- Front roller under the toe of a toy robot's shoe. It rolls freely ahead, and the tyre on it resists sideways slip.
- Axis: 4.5 mm above the floor, on a 2 mm steel pin.
- The walls that carry the pin stand 6.6 mm apart.
- It reaches the floor through a slot in the sole, 6.4 mm wide and 10 mm long.
- Tyre: 9 mm outside, 5.8 mm bore, 5.4 mm wide, with a groove 0.4 mm deep inside.
- Normal load about 0.6 N; 10 N when a child presses on the toe.
- It meets floor dust and gets no service.
- 400,000 a year.

Rolling freely is the first need, so the bearing material decides. Acetal runs on a steel pin with low friction and wears slowly. The bore is 2.2 mm, which leaves 0.2 mm of play for dust. Between its chamfers the bore bears on 5.4 mm of the pin, so under 10 N the pressure is 10 / (2 × 5.4) = 0.9 MPa.

The roller is 6 mm wide between walls 6.6 mm apart, and the narrower slot in the sole leaves it 0.2 mm at each end. The tyre is only 5.4 mm wide, so the acetal stands 0.3 mm proud of it at each end. When the robot is pushed sideways, the slippery hub meets the slot's edge and the rubber doesn't.

The rim is 6 mm across and stretches the tyre slightly. A bead 0.4 mm high sits in the tyre's groove and passes side forces on. That leaves 1.9 mm of wall round the bore.

It is injection moulded, parted in its middle plane at the bead. Both ends are chamfered and alike, so it can't be fitted the wrong way round.

The part in CadQuery (millimetres):

```python
"""Idler, drawn with its axis along z and the origin at its centre. In the shoe the axis lies level, 4.5 mm above the floor."""

import cadquery as cq

SEAT_D = 2.1
IDLER_W = 6
IDLER_RIM_D = 6


def spool(half_section):
    """A wheel from the half of its section above the middle plane."""
    profile = [*half_section, *((r, -z) for r, z in half_section[::-1])]
    return cq.Workplane("XZ").polyline(profile).close().revolve(360, (0, 0), (0, 1))


r, w, bore = IDLER_RIM_D / 2, IDLER_W / 2, SEAT_D / 2 + 0.05

result = spool([(bore, w - 0.3), (bore + 0.3, w), (r - 0.3, w), (r - 0.05, w - 0.3), (r, 1.2), (r + 0.4, 0.8)])
```
